- One half of a ball coupling between two modules of a pipeline tool. It tilts 23 degrees any way and carries a 40 kN pull when the tool is dragged back.
- Datum: centre of the 80 mm ball.
- Two bronze seats, each 94 mm across and 26 mm long, meet at the datum and must be held in line.
- Behind them a retainer, with a 94 mm spigot 3 mm long, is held by twelve M6 screws at 54.5 mm radius. It takes the pull.
- Ahead, at 62 mm, is the module's end face: a 60 mm pilot and four M10 threads at 19 mm radius.
- An M10 screw must point at the ball from the side, at the datum, as the roll key.
- At one of the three places, everything from 29 mm ahead of the datum stands in a recess 128 mm across.
- Bare to seawater and hydrocarbons. Eighteen a year.

Pull enters through the retainer's screws and leaves through the four M10s: 10 kN each, or 172 MPa, in a straight pull. At full tilt the pull also bends the joint, which roughly doubles that on the worst screw, so they are class 10.9. The body only has to join them stiffly, so 316 is strong enough, and it needs no coating in seawater. It is turned from bar; cup and rim share one chucking, which keeps the seats in line.

The cup is 94 mm wide and takes both seats plus the retainer's spigot. With 124 mm outside, its wall is 15 mm, so an M6 thread leaves 4.5 mm either side, and the M10 key gets a full-depth thread through it.

Beyond the seats a 66 mm relief runs to 42 mm from the centre, 2 mm clear of the ball at any tilt. The M10 heads are sunk 10.5 mm into that floor for the same reason, with 9.5 mm of steel left under them. A shallow 60.1 mm recess finds the module's pilot. The back corner is coned off to 96 mm.

The part in CadQuery (millimetres):

```python
"""Socket."""

import cadquery as cq

SOCKET_D = 124
SEAT_D = 94
SEAT_L = 26
SOCKET_RELIEF_D, SOCKET_FLOOR, SOCKET_BACK, PILOT_D, PILOT_L = 66, 42, 62, 60, 4
RETAINER_PILOT = 3
KEY_M = 10
SOCKET_LIP = -SEAT_L - RETAINER_PILOT
SOCKET_END = SOCKET_BACK + PILOT_L
PILOT_R = PILOT_D / 2 + 0.05

SOCKET_OUT = [
    (SOCKET_D / 2 - 0.5, SOCKET_LIP),
    (SOCKET_D / 2, SOCKET_LIP + 0.5),
    (SOCKET_D / 2, SOCKET_FLOOR),
    (SOCKET_D / 2 - 14, SOCKET_END),
]
SOCKET_PILOT = [
    (PILOT_R + 0.5, SOCKET_END),
    (PILOT_R, SOCKET_END - 0.5),
    (PILOT_R, SOCKET_BACK),
    (0, SOCKET_BACK),
]
SOCKET_CUP = [
    (0, SOCKET_FLOOR),
    (SOCKET_RELIEF_D / 2, SOCKET_FLOOR),
    (SOCKET_RELIEF_D / 2, SEAT_L),
    (SEAT_D / 2, SEAT_L),
    (SEAT_D / 2, SOCKET_LIP + 1),
    (SEAT_D / 2 + 1, SOCKET_LIP),
]

socket = (
    cq.Workplane("XZ")
    .polyline(SOCKET_OUT + SOCKET_PILOT + SOCKET_CUP)
    .close()
    .revolve(360, (0, 0), (0, 1))
)

# socket screws
socket = (
    socket.copyWorkplane(cq.Workplane("YX", origin=(0, 0, SOCKET_FLOOR)))
    .polarArray(19, 45, 360, 4)
    .cboreHole(11, 17, 10.5, depth=SOCKET_BACK - SOCKET_FLOOR)
)

# retainer screws: M6 thread, then the core hole
for d, depth in [(6, 13), (5, 16)]:
    socket = (
        socket.copyWorkplane(cq.Workplane("YX", origin=(0, 0, SOCKET_LIP)))
        .polarArray(54.5, 15, 360, 12)
        .hole(d, depth)
    )

# roll key
socket = (
    socket.copyWorkplane(cq.Workplane("ZX", origin=(0, SOCKET_D / 2, 0)))
    .cboreHole(KEY_M, 17, 1.5, depth=(SOCKET_D - SEAT_D) / 2 + 0.5)
)

result = socket
```
